- Joins a servo motor to the underside of a robot's shoulder plate, and keeps the reducer's grease off the motor.
- Datum: underside of the plate, z = 0, on the shoulder axis.
- Plate: 12 mm thick, bore 67 mm. The reducer's own pilot fills the top 4 mm of that bore.
- Eight M5 screws of class 12.9 come down through reducer and plate on a 96 mm circle, first at 22.5°, and reach 9 mm below z = 0. They also hold the end stop, which sees about 1.4 kN m in a crash.
- Motor below: 60 mm square, pilot 50 × 2.5 mm, four M4 on a 70 mm circle, 14 mm shaft 30 mm long. The shaft must reach 6 mm above the plate's top face, less 0 to 1 mm.
- The reducer's wave generator sits on the motor shaft. Its hub, 26 mm across, reaches down through the plate's bore to z = 3 mm.
- Shaft seal 14 × 25 × 7 mm; O-ring cord 2 mm.
- Up to 5,000 rpm. The motor is earthed through this part.
- 800 a year.

Motor, seal and reducer must share one axis, so every seat is round and the part is turned from 6061 bar.

The flange is 107 mm across and 12 mm thick. With the 12 mm plate this puts the tip of the 30 mm shaft 30 − 24 = 6 mm above the plate. The thickness also gives the M5 screws their full 9 mm of thread.

A 66.97 mm spigot centres the part in the plate's bore. It is 7 mm high, so 1 mm stays free under the reducer's pilot. Its groove is 1.55 mm deep and squeezes the 2 mm cord by about 0.4 mm. The shaft seal sits in a 25 mm bore above a 17 mm shaft hole, and over it a 40 mm recess gives the grease room. The recess also clears the wave generator's 26 mm hub, which ends 2 mm above the seal.

The motor's recess is 3.5 mm deep for a 2.5 mm pilot, so the flange bears and not the pilot. The M4 holes are blind. The seats stay free of anodising for the earth path.

CAD program (CadQuery, mm):

```python
"""Shoulder adapter."""

import cadquery as cq

PITCH = {3: 0.5, 4: 0.7, 5: 0.8, 6: 1, 8: 1.25}  # ISO 262 coarse threads
LEAD_IN = 0.5
PILOT_PLAY = 0.03

# AC servo motor with an IEC-style square flange
MOTOR_PILOT, MOTOR_BOLT_CIRCLE, MOTOR_BOLTS = 50, 70, 4
MOTOR_PILOT_H = 2.5
MOTOR_TAP, MOTOR_TAP_DEPTH = 4, 7

# Cup-type strain wave unit with its own crossed roller bearing
GEAR_FLANGE, GEAR_PILOT = 107, 67
GEAR_BOLT_CIRCLE, GEAR_BOLTS, GEAR_FIRST_BOLT = 96, 8, 22.5
GEAR_TAP = 5

ADAPTER_T, SPIGOT_H = 12, 7
SEAL_D, SEAL_W, SEAL_Z, SHAFT_HOLE = 25, 7, -6, 17  # DIN 3760 shaft seal 14 x 25 x 7
GREASE_ROOM = 40
GROOVE_W = 2.65
GROOVE_DEPTH = 1.55
GROOVE_Z = 2


def adapter_section():
    """Half section: flange, spigot with its O-ring groove, grease room, seal seat and the motor's pilot recess."""
    r, spigot, pilot, c = GEAR_FLANGE / 2, (GEAR_PILOT - PILOT_PLAY) / 2, MOTOR_PILOT / 2, LEAD_IN
    seal_top, recess = SEAL_Z + SEAL_W, MOTOR_PILOT_H + 1 - ADAPTER_T
    return [
        (pilot + c, -ADAPTER_T),
        (r - c, -ADAPTER_T),
        (r, c - ADAPTER_T),
        (r, -c),
        (r - c, 0),
        (spigot, 0),
        (spigot, GROOVE_Z),
        (spigot - GROOVE_DEPTH, GROOVE_Z),
        (spigot - GROOVE_DEPTH, GROOVE_Z + GROOVE_W),
        (spigot, GROOVE_Z + GROOVE_W),
        (spigot, SPIGOT_H - c),
        (spigot - c, SPIGOT_H),
        (GREASE_ROOM / 2, SPIGOT_H),
        (GREASE_ROOM / 2, seal_top),
        (SEAL_D / 2 + c, seal_top),
        (SEAL_D / 2, seal_top - c),
        (SEAL_D / 2, SEAL_Z),
        (SHAFT_HOLE / 2, SEAL_Z),
        (SHAFT_HOLE / 2, recess),
        (pilot, recess),
        (pilot, c - ADAPTER_T),
    ]


adapter = cq.Workplane("XZ").polyline(adapter_section()).close().revolve(360, (0, 0), (0, 1))

# Threads are plain, at their major diameter.
bottom = cq.Workplane("XY", origin=(0, 0, -ADAPTER_T))
motor_holes = bottom.polarArray(MOTOR_BOLT_CIRCLE / 2, 45, 360, MOTOR_BOLTS)
motor_threads = motor_holes.circle(MOTOR_TAP / 2).extrude(MOTOR_TAP_DEPTH)
motor_cores = (
    cq.Workplane("XY", origin=(0, 0, -ADAPTER_T))
    .polarArray(MOTOR_BOLT_CIRCLE / 2, 45, 360, MOTOR_BOLTS)
    .circle((MOTOR_TAP - PITCH[MOTOR_TAP]) / 2)
    .extrude(MOTOR_TAP_DEPTH + 3 * PITCH[MOTOR_TAP])
)
gear_threads = (
    cq.Workplane("XY", origin=(0, 0, -ADAPTER_T))
    .polarArray(GEAR_BOLT_CIRCLE / 2, GEAR_FIRST_BOLT, 360, GEAR_BOLTS)
    .circle(GEAR_TAP / 2)
    .extrude(ADAPTER_T)
)

result = adapter.cut(motor_threads).cut(motor_cores).cut(gear_threads)
```
